This frame carries the filter of a pool cleaner: a 180 micron mesh, 0.3 mm thick, with 8 mm of foam below it. Water rises through both at about 4.7 m³/h, and no dirt may pass round the edge.

Datum: machine centre, z from the floor, mm. The frame stands on a shelf at z 51.7. The cover's inner wall presses down on it at z 63, along a line of radius 153 that is notched inward at the wheels, to 101 from the centre in y and 107 in x, and at the latches, to 143.2 over a width of 41. In the middle, a sleeve of radius 66.5 ends at z 60.5. The cover's round pod, of radius 64.5, passes down through the frame into it; the pod's screw bosses stand out from z 69 up. Wheel housings of radius 27.9 stand on the shelf, centred 133.5 out on both axes. Latches on the diagonals need gaps 32 wide beyond radius 150. A lug, 6 x 2, stands at 62° and radius 150.5, up to z 55.7; use it as a key.

Water above the filter must drain when the machine is lifted. The owner rinses the frame by hand. We need 50,000 a year.

Polypropylene stands chlorinated water and rinsing. The frame is moulded directly onto the mesh, so there is no glued edge to leak.

The mesh lies under a 2.5 mm thick frame, so the rising water presses it against the spokes. Six spokes, 8 mm wide, divide the open area.

A skirt 1.8 mm thick drops 8.8 mm to the shelf. It follows the wheel housings with about 0.6 mm of room at the nearest point and passes behind the latches, which closes the path round the filter. In the middle, a ring reaches down outside the sleeve with about 1.5 mm to spare, and squeezes a 2 mm strip of soft closed-cell EPDM foam to that thickness. A plain ring, about 0.5 mm from the sleeve, would not keep the dirt back: the frame only lies on the sleeve's end, nothing presses it down there against the rising water, and the gap would be nearly three times the mesh's 0.18 mm opening. The sleeve's designer is asked to glue the strip round its outside, 5 mm wide, starting 1 mm below the sleeve's end, with the strip's ends butted tight; the ring then still covers it if the water lifts the middle of the frame by 2 mm. The strip goes on the sleeve because that is ABS, which takes glue; polypropylene hardly does. The ring's lower inner edge has a 0.7 mm bevel, to slide over the strip without peeling it. The filter foam's designer is asked for a hole of radius 68.7, about 1 mm less than the ring's outside, so that the foam fits tightly round it. The model below shows neither the foam nor the strip.

Behind each latch the skirt has a window, 20 mm wide and 6.5 mm high, to let out the water that runs back down through the filter; each needs its own piece of mesh. A notch for the lug lets the tray in one way only.

The model, in build123d:

```python
"""Filter tray, the way up it is used. z = 0 is the underside of its frame, 60.5 above the floor; the mesh lies against it from below."""

from math import radians, sin, tan
from build123d import *

WALL = 3.2
DRAFT = 1.0
RIB_DRAFT = 0.6
SHELF_Z = 48.5
WHEEL_AT = 133.5
WELL_FLARE = 25
SLEEVE_R = 64.7
KEY_ANGLE = 62  # the lug that lets the tray in one way only
LATCH_W = 25
WINDOW_U = 149
FENCE_R, NOTCH_AT, NOTCH_R, LOBE_CORNER, FENCE_SIDE_X = 153, 130, 29, 16, 107
RECESS_U, RECESS_W = 143.2, 41
TRAY_TOP, TRAY_Z, TRAY_HUB_R, TRAY_BORDER, SPOKE_W = 63, 60.5, 74, 10, 8
TRAY_PINS = [(sx * a, sy * b) for a, b in ((51, 138), (138, 51)) for sx in (1, -1) for sy in (1, -1)]
SKIRT_R, SKIRT_BAY_R, SKIRT_CORNER, SKIRT_T = 151.6, 28.3, 10, 1.8  # the skirt stands on the chassis's shelf all round
WEEP_W = 20
WEEP_H = 6.5


def lean(height, angle=DRAFT):
    return abs(height) * tan(radians(angle))


def outline(*corners):
    """A face through corners (a, b), or (a, b, radius) where one is rounded."""
    if sum(p[0] * q[1] - q[0] * p[1] for p, q in zip(corners, corners[1:] + corners[:1])) < 0:
        corners = corners[::-1]
    face = Face(Wire.make_polygon([(c[0], c[1], 0) for c in corners]))
    for a, b, radius in (c for c in corners if len(c) == 3):
        face = face.fillet_2d(radius, [face.vertices().sort_by_distance((a, b, 0))[0]])
    return face


def oblong(length, width, radius=0, at=(0, 0)):
    return outline(*[(at[0] + sx * length / 2, at[1] + sy * width / 2, *([radius] if radius else [])) for sx, sy in ((1, 1), (-1, 1), (-1, -1), (1, -1))])


def turned(*corners):
    """A section (r, z) revolved about z."""
    with BuildPart() as body:
        with BuildSketch(Plane.XZ):
            add(outline(*corners))
        revolve(axis=Axis.Z)
    return body.part


def post(d, z0, z1, angle=RIB_DRAFT):
    """A boss or core pin, d across at z0, that narrows toward z1."""
    return turned((0, z0), (d / 2, z0), (d / 2 - lean(z1 - z0, angle), z1), (0, z1))


def ring_rib(inner, outer, z0, z1, angle=RIB_DRAFT):
    """A round wall with its root at z0, and these radii at its tip, z1."""
    more = lean(z1 - z0, angle)
    return turned((inner - more, z0), (outer + more, z0), (outer, z1), (inner, z1))


def drafted(sketch, z0, z1, angle=RIB_DRAFT):
    """The sketch stands at z0 and narrows toward z1."""
    with BuildPart() as body:
        with BuildSketch():
            add(sketch)
        extrude(amount=abs(z1 - z0), taper=angle)
        if z1 < z0:
            mirror(about=Plane.XY, mode=Mode.REPLACE)
    return body.part.moved(Location((0, 0, z0)))


def vee(at, radius, reach=175):
    """The flaring notch round a wheel on the +x axis."""
    apex = at - radius / sin(radians(WELL_FLARE))
    half = (reach - apex) * tan(radians(WELL_FLARE))
    return outline((apex, 0, radius), (reach, -half), (reach, half))


def lobes(grow):
    """The four-lobed line of the cover's inner wall, grown outward."""
    with BuildSketch() as plan:
        Circle(FENCE_R + grow)
        with PolarLocations(0, 4):
            add(vee(NOTCH_AT, NOTCH_R - grow), mode=Mode.SUBTRACT)
        fillet([v for v in plan.vertices() if abs(Vector(v).length - FENCE_R - grow) < 0.01], LOBE_CORNER + grow)
    return plan.sketch


def skirt_line(inset):
    """The outside of the tray's skirt, set in by inset: it follows the walls of the wheel bays, and passes behind the latches."""
    with BuildSketch() as plan:
        Circle(SKIRT_R - inset)
        with PolarLocations(0, 4):
            add(vee(WHEEL_AT, SKIRT_BAY_R + inset), mode=Mode.SUBTRACT)
        fillet([v for v in plan.vertices() if abs(Vector(v).length - SKIRT_R + inset) < 0.01], SKIRT_CORNER - inset)
        with PolarLocations(WINDOW_U - inset + 5, 4, 45):
            Rectangle(10, 80, mode=Mode.SUBTRACT)
    return plan.sketch


def tray_bays():
    with BuildSketch() as bays:
        add(lobes(3 - TRAY_BORDER))
        Circle(TRAY_HUB_R, mode=Mode.SUBTRACT)
        with PolarLocations(0, 4, 45):
            add(oblong(160, SPOKE_W, at=(80, 0)), mode=Mode.SUBTRACT)
            add(oblong(30, RECESS_W + 8, 7, (RECESS_U - 5 + 15, 0)), mode=Mode.SUBTRACT)
        with Locations(*TRAY_PINS):
            Circle(5, mode=Mode.SUBTRACT)
        Rectangle(2 * FENCE_SIDE_X, SPOKE_W, mode=Mode.SUBTRACT)
    return bays.sketch


top, foot = TRAY_TOP - TRAY_Z, SHELF_Z + WALL - TRAY_Z
with BuildPart() as skirt:
    add(drafted(skirt_line(0), 0, foot, DRAFT))
    add(drafted(skirt_line(SKIRT_T - lean(1)), foot - 1, 1, DRAFT), mode=Mode.SUBTRACT)
    add(Rot(0, 0, KEY_ANGLE) * drafted(oblong(8, 3, 0, (FENCE_R - 2.5, 0)), foot - 1, foot + 4.5, 2), mode=Mode.SUBTRACT)
    with PolarLocations(WINDOW_U, 4, 45):
        add(drafted(oblong(8, WEEP_W), foot - 1, foot + WEEP_H, 2), mode=Mode.SUBTRACT)
with BuildPart() as tray:
    with BuildSketch():
        add(lobes(3))
        add(skirt_line(-0.4))
        Rectangle(2 * (FENCE_SIDE_X + 3), 60)
        with PolarLocations(0, 4, 45):
            add(oblong(20, LATCH_W + 11, 1, (WINDOW_U + 0.2 + 10, 0)), mode=Mode.SUBTRACT)
        add(tray_bays(), mode=Mode.SUBTRACT)
        Circle(SLEEVE_R + 0.5, mode=Mode.SUBTRACT)
    extrude(amount=top)
    add(skirt.part)
    add(ring_rib(SLEEVE_R + 0.7, SLEEVE_R + 2.1, top - 1, top + 5, DRAFT))
    # this ring squeezes the foam strip on the sleeve from 2 to about 1.5; its 0.7 bevel slides over the strip
    add(ring_rib(SLEEVE_R + 3.4, SLEEVE_R + 4.9, 1, foot, DRAFT))
    add(post(2 * (SLEEVE_R + 5.1), foot - 1, foot + 2, 45), mode=Mode.SUBTRACT)
    with Locations(*TRAY_PINS):
        add(turned((0, top - 1), (3, top - 1), (2.8, top + 6, 0.8), (0, top + 6)))
        add(post(3, -1, top + 4.5, DRAFT), mode=Mode.SUBTRACT)

result = tray.part
```
